- Crosses the suction mouth of a floor robot, so that rug edges and cables aren't drawn into its spinning roller.
- Datum: the floor, and the roller's axis 21 mm above it.
- Guard: a plastic frame with its underside at height 5.8. Two round holes of 1.6 mm, one 19.5 ahead of the axis and one 18.5 behind it, run up through bosses to height 9.7. The mouth between them is 34.4 wide.
- Roller: bristles reach the floor, but at each wire there is a gap about 3 mm wide, free down to radius 13.
- Load: the roller can pull a rug against it with 0.12 N m at 21 mm, or 5.7 N.
- Wet dust; it must never come loose.
- 100,000 a year.

A bar across the mouth has to be thin enough for the roller's 3 mm gap and stiff enough for a rug. Wire of 1.5 mm leaves 0.75 mm on each side. With 5.7 N at mid-span and the ends taken as free to tilt, the bending moment is 5.7 × 38 / 4 = 54 N mm. That gives 54 / 0.33 = 164 MPa, below the yield of even soft 304. Stainless steel also stands wet dust without plating.

The shape is a plain staple from a wire bender, with two bends of 1.6 mm radius. The middle of its bar runs 4.2 mm above the floor. That is low enough to hold a rug down, and its upper side stays 16 mm from the roller's axis, outside the gap's bottom at 13.

The legs pass up through the guard, and their ends are riveted over into heads 2.3 mm across. The heads can't return through the 1.6 mm holes, so no glue is needed.

The part in FreeCAD (millimetres):

```python
"""Guard wire. Its ends are riveted over behind the guard. The floor is z = 0, the roller's axis lies at y = 22, z = 21, and the robot's front is toward -y."""

import FreeCAD as App
import Part
from FreeCAD import Vector

WIRE_D = 1.5
WIRE_Y0 = 2.5
WIRE_Y1 = 40.5
WIRE_Z, WIRE_TOP, WIRE_BEND_R = 4.2, 9.7, 1.6
WIRE_HEAD = (2.3, 0.6)  # across and high


def rod(at, d, root, tip):
    return Part.makeCylinder(d / 2, tip - root, Vector(*at, root))


def bend(y, centre_y, axis):
    """A quarter turn from the upright leg at y down to the level run."""
    z = WIRE_Z + WIRE_BEND_R
    circle = Part.Circle(Vector(0, y, z), Vector(0, 0, -1), WIRE_D / 2)
    disc = Part.Face(Part.Wire(circle.toShape()))
    return disc.revolve(Vector(0, centre_y, z), axis, 90)


run_y0 = WIRE_Y0 + WIRE_BEND_R
run_y1 = WIRE_Y1 - WIRE_BEND_R

wire = Part.makeCylinder(WIRE_D / 2, run_y1 - run_y0, Vector(0, run_y0, WIRE_Z), Vector(0, 1, 0))
parts = [
    bend(WIRE_Y0, run_y0, Vector(1, 0, 0)),
    bend(WIRE_Y1, run_y1, Vector(-1, 0, 0)),
]
for y in (WIRE_Y0, WIRE_Y1):
    parts.append(rod((0, y), WIRE_D, WIRE_Z + WIRE_BEND_R, WIRE_TOP))
    parts.append(rod((0, y), WIRE_HEAD[0], WIRE_TOP, WIRE_TOP + WIRE_HEAD[1]))

result = wire.multiFuse(parts).removeSplitter()
Part.show(result)
```
